Two 6004 bearings (20 × 42 × 12, inner ring 27 across) sit at the ends of a rover's pivot hub, 16 apart face to face. Their inner rings slide on a fixed 20 mm shaft, and a screw at the shaft's end clamps them with about 2 kN. The part wanted stands between the inner rings and carries that force, so that none of it crosses the balls. The hub's bore around it is 37 and turns, as do the outer rings. The shaft goes in last, when the part can no longer be seen or held. Four a year.

A plain sleeve would carry the clamp, but it would drop to the bottom of the bore before the shaft arrives. So this is a sleeve with a rib.

- **Sleeve:** 20.4 bore over the shaft, 26 outside, so its ends touch only the inner rings. Outside the bore's chamfer each end has about 170 mm², and 2 kN makes 12 MPa, easy for aluminium 6061.
- **Length:** 16, the distance between the bearings. Measure between the hub's two shoulders, where the outer rings sit, and face the sleeve to that length, plus 0 to 0.05. If it is shorter, the screw draws the inner rings together and loads the balls.
- **Rib:** 36 across in the 37 bore. It holds the sleeve within 0.5 of centre until the shaft is in, and then runs clear of the turning hub.
- **Rib's ends:** it stops 2 short of each face, away from seals and outer rings.

All of it is turned; the chamfered bore leads the shaft in.

The part in CadQuery (millimetres):

```python
"""Pivot spacer. It lies between two inner rings, so that no fitting or clamping force passes the balls; its rib centres it until the shaft is in."""

import cadquery as cq

LEAD = 0.5  # lead-in chamfer
PIVOT_BEARING = {"code": 6004, "bore": 20, "outer": 42, "width": 12, "ring": 27}
HUB_LONG = 40

SPACER_LONG = HUB_LONG - 2 * PIVOT_BEARING["width"]

size = PIVOT_BEARING
bore = size["bore"] / 2 + 0.2
ring = int(size["ring"] - 0.5) / 2
rib = size["outer"] / 2 - 3

centring_rib = (
    cq.Workplane("XY", origin=(0, 0, 2))
    .circle(rib)
    .extrude(SPACER_LONG - 4)
    .edges("%CIRCLE")
    .chamfer(LEAD)
)

spacer = (
    cq.Workplane("XY")
    .circle(ring)
    .extrude(SPACER_LONG)
    .union(centring_rib)
    .faces(">Z")
    .workplane(origin=(0, 0, SPACER_LONG))
    .hole(2 * bore)
    .edges(cq.selectors.RadiusNthSelector(0))
    .chamfer(LEAD)
)

result = spacer
```
